Outer side plate of a robot's shank. Datum: knee axis, x forward, z up; inner face 20 mm from the leg's middle.
- Knee hub: 46 mm face, four M3 threads at 18 mm radius on the diagonals, up to 34 N m. Its flush 28 mm bearing must be kept in; a 16 mm sleeve passes through.
- Ankle (0, -430): bearing 8 x 22 x 7, flush inside; a 12 mm sleeve passes out through the plate.
- 8 mm pins at (-46, -86) with up to 1,086 N, (25, -55), (53, -82) and (13, -381).
- M3 threads in the inner pieces: x = 0, every 43 mm from z = -347 to -89; (58, -10), (58, -41), (-13, -364), (12, -364).
- A cord enters at (25, -325); its block covers x 17 to 41, z -344 to -304, with M3 screws 12 mm above and below.
- Outside, a 50 mm muscle passes 30 mm from the middle. A 54 mm one, axis 55 mm out, runs from the first pin to (-27, -376).
- Light; 2 a year.

Acetal keeps the shank light and mills easily from sheet. It is 8 mm thick: that takes the 7 mm ankle bearing with a 1 mm lip behind it, and keeps the outer face at 28 mm, 2 mm inside the passing muscle. The worst pin presses its bore, less the 0.5 mm lead-in, with 1,086 / (8 x 7.5) = 18 MPa, so that bore should be watched for creep.

The outline follows the loads. The head is wide enough for the three muscle pins. Below it the rear edge draws in to about x = -25, because the 54 mm muscle comes to 28 mm from the middle and would rub on a wider plate. The front edge bulges to x = 45 under the cord's block.

At the knee a 20 mm hole passes the sleeve, and its edge holds the bearing's outer ring. Fifteen countersunk M3 screws leave the outside flush. The block's two screws have threads in the plate.

The bearing seat is bored first, from the inner face, 0.03 mm under size for a press fit. Thickness, holes and outline follow from the outer face.

CAD program (build123d, mm):

```python
"""Near shank plate."""

import math
from build123d import *

X = Vector(1, 0, 0)
Y = Vector(0, 1, 0)
NEAR, FAR = -1, 1
SIDES = (NEAR, FAR)
DOWN = (Align.CENTER, Align.CENTER, Align.MAX)
SHANK_L = 430
CLEARANCE = {3: 3.4, 4: 4.5, 5: 5.5, 6: 6.1, 8: 9}
LEAD_IN = 0.5
CORNER_R, PLATE_EDGE = 3.5, 0.6
BEARINGS = {"6003": (17, 35, 10, 22.8), "6001": (12, 28, 8, 17.1), "608": (8, 22, 7, 12.5)}  # bore, outside, width, inner ring
SEATS = {size: round(ring[1] - 0.03, 2) for size, ring in BEARINGS.items()}  # the outer rings are pressed into acetal
PIN_BORE = 8
HUB_BOLTS_R = 18
SHANK_Y, SHANK_T = 20, 8
HEAD_X = 58
HEAD_Z = (-50, -5)
HEAD_SCREWS = (-10, -41)
SHANK_OUTLINE = [(-25, -26, 6), (-56, -66, 20), (-58, -92, 14), (-26, -120, 30), (-24, -335, 30), (-22, -440, 10), (-4, -446, 20), (25, -442, 12),
                 (33, -426, 12), (33, -361, 6), (45, -345, 8), (45, -305, 8), (33, -296, 6), (33, -120, 6), (51, -115, 12), (65, -102, 12),
                 (65, HEAD_Z[1]), (42, HEAD_Z[1], 6), (16, 27, 20), (-27, 27, 26)]
SHANK_WEB_SCREWS = [-347 + 43 * k for k in range(7)]
REAR_PIN, TOE_PIN, FRONT_PIN = (-46, -86), (25, -55), (53, -82)
CORD_HOLE, CORD_BLOCK_SCREWS = (25, -325), 12
CORD_WAY_D = 5
ANKLE_BLOCK_Z = (-371, -357)
ANKLE_BLOCK_SCREWS = (-13, 12)
ROCKER_PIVOT = (13, -381)


def at(point, normal, x=None):
    """A place whose z is `normal`."""
    return Location(Plane(origin=point, z_dir=normal, x_dir=x))


def xyz(point, y=0):
    """A point of a link's side view, at the depth y."""
    return Vector(point[0], y, point[1])


def polar(radius, angle, centre=(0, 0)):
    return centre[0] + radius * math.cos(math.radians(angle)), centre[1] + radius * math.sin(math.radians(angle))


def square(radius, centre=(0, 0)):
    """Four points of a bolt circle."""
    return [polar(radius, 45 + 90 * k, centre) for k in range(4)]


def outward(points, y, sides=SIDES):
    """Places on the faces at -y and +y, looking away from the middle of the leg."""
    return [at(xyz(p, s * y), s * Y, X) for s in sides for p in points]


def inward(points, y, sides=SIDES):
    """Places on the faces at -y and +y, looking toward the middle of the leg."""
    return [at(xyz(p, s * y), -s * Y, X) for s in sides for p in points]


def outline(plane, points, radius=CORNER_R):
    """A polygon with round corners; a third number is that corner's own radius."""
    with BuildSketch(plane) as sketch:
        with BuildLine():
            FilletPolyline([p[:2] for p in points], radius=[p[2] if len(p) > 2 else radius for p in points], close=True)
        make_face()
    return sketch.sketch


def side(y):
    """The side view's plane at the depth y."""
    return Plane.XZ.offset(-y)


def drill(places, d, depth, mouth=0):
    """Holes down from the places; `mouth` is the diameter of a 90 degree countersink."""
    with Locations(*places):
        Cylinder(d / 2, depth, align=DOWN, mode=Mode.SUBTRACT)
        if mouth:
            Cone(d / 2, mouth / 2, (mouth - d) / 2, align=DOWN, mode=Mode.SUBTRACT)


def seat(places, d, depth):
    """Reamed or bored holes with their lead-in."""
    drill(places, d, depth, d + 2 * LEAD_IN)


def sink(places, depth):
    """Holes for ISO 10642 M3 screws."""
    drill(places, CLEARANCE[3], depth, 6.8)


ANKLE = (0, -SHANK_L)
SHANK_OUT = SHANK_Y + SHANK_T
ANKLE_BLOCK_HOLES = [(x, sum(ANKLE_BLOCK_Z) / 2) for x in ANKLE_BLOCK_SCREWS]
SHANK_SCREWS = [(0, z) for z in SHANK_WEB_SCREWS] + [(HEAD_X, z) for z in HEAD_SCREWS] + ANKLE_BLOCK_HOLES + square(HUB_BOLTS_R)
s = NEAR

_, bearing_d, bearing_w, _ = BEARINGS["608"]

def holes(points):
    return outward(points, SHANK_OUT, [s])

with BuildPart() as part:
    extrude(outline(side(s * SHANK_Y), SHANK_OUTLINE), amount=SHANK_T, dir=s * Y)
    chamfer(part.faces().sort_by(Axis((0, 0, 0), s * Y))[-1].edges(), PLATE_EDGE)
    sink(holes(SHANK_SCREWS), SHANK_T)
    drill(holes([(0, 0)]), 20, SHANK_T)
    seat(holes([REAR_PIN, TOE_PIN, FRONT_PIN, ROCKER_PIVOT]), PIN_BORE, SHANK_T)
    seat(inward([ANKLE], SHANK_Y, [s]), SEATS["608"], bearing_w)
    drill(holes([ANKLE]), bearing_d - 6, SHANK_T)
    drill(holes([(CORD_HOLE[0], CORD_HOLE[1] + k * CORD_BLOCK_SCREWS) for k in SIDES]), 3, SHANK_T)
    drill(holes([CORD_HOLE]), CORD_WAY_D, SHANK_T)

result = part.part
```
